Two arms of a door closer meet at an elbow, and this stud is its pivot pin. It is fixed for good to the lower arm and lets the upper one be taken off on site.

The lower arm's tip is 6 mm thick and 17.5 mm wide at its underside, with a rounded end and a 7.1 mm hole. Its sides lean in by 7° and its upper edges are rounded by 1.5 mm, which leaves a flat 13.4 mm wide on top; this top face is the datum. The upper arm turns on a plastic bush with a 9 mm bore, 11.8 mm tall overall, with a 14 mm flange at the bottom. The bush must sit at least 2 mm above the datum so the arms pass each other, and must turn freely when an M5 screw and a 15 mm washer are tightened on top.

The upper arm pushes sideways with up to 580 N at mid-height of the bush. Indoor use, 50,000 a year.

A stepped pin with a flange, at this volume, is a cold-headed part: C10C, zinc-plated, and soft enough for its tail to be riveted.

The 7 mm tail passes through the arm and is closed to a head 10.5 mm across and 2 mm high. A flange 16.5 mm across and 3 mm thick bears on the arm's 13.4 mm flat, so the side load is carried by that width as well as the tail. The rim overhangs the flat by 1.6 mm at the sides and the tip, and carries nothing there. The load's 580 × 9.3 = 5.4 N·m at the arm's top, over half the flat's width, pulls the tail with 0.8 kN, about 21 MPa. The flange also lifts the bush clear of the arm and gives its 14 mm flange a full seat.

The pin is 8.85 mm in diameter for the 9 mm bore. Its length is 12.2 mm, 0.4 mm more than the bush, so the washer clamps on steel and the bush stays free. Bending at its foot, with the bush at the top of its play, is 580 × 6.3 = 3.7 N·m, about 54 MPa.

The end is tapped M5, 9 mm deep. The flange's upper rim is rounded by 1.2 mm.

CAD program (CadQuery, mm):

```python
"""Elbow stud."""

from math import radians, tan
import cadquery as cq

ARM_T = 6
PIVOT_D, PIVOT_L, PIVOT_TAPPED, PIVOT_DRILLED = 8.85, 12.2, 9, 11
STUD_FLANGE_D, STUD_FLANGE_H = 16.5, 3
STUD_TAIL_D, STUD_HEAD_D, STUD_HEAD_H = 7, 10.5, 2


def drilled(d, depth):
    """A hole along -z from the origin, ending in a 118 degree point."""
    point = d / 2 / tan(radians(59))
    return (
        cq.Workplane("XZ")
        .polyline([(0, 0), (0, -depth - point), (d / 2, -depth), (d / 2, 0)])
        .close()
        .revolve(360, (0, 0, 0), (0, 1, 0))
    )


riveted = True

flange = cq.Workplane("XY").circle(STUD_FLANGE_D / 2).extrude(STUD_FLANGE_H).edges(">Z").fillet(1.2)
pivot = cq.Workplane("XY").circle(PIVOT_D / 2).extrude(STUD_FLANGE_H + PIVOT_L).edges(">Z").chamfer(0.4)
stud = flange.union(pivot)

if riveted:
    tail = cq.Workplane("XY").circle(STUD_TAIL_D / 2).extrude(-ARM_T)
    head = cq.Workplane("XY", origin=(0, 0, -ARM_T)).circle(STUD_HEAD_D / 2).extrude(-STUD_HEAD_H)
    stud = stud.union(tail).union(head)
else:
    tail_l = ARM_T + STUD_HEAD_H * (STUD_HEAD_D / STUD_TAIL_D) ** 2
    stud = stud.union(cq.Workplane("XY").circle(STUD_TAIL_D / 2).extrude(-tail_l))

top = STUD_FLANGE_H + PIVOT_L
tapped = cq.Workplane("XY", origin=(0, 0, top)).circle(2.5).extrude(-PIVOT_TAPPED)
stud = stud.cut(tapped).cut(drilled(4.2, PIVOT_DRILLED).translate((0, 0, top)))

result = stud
```
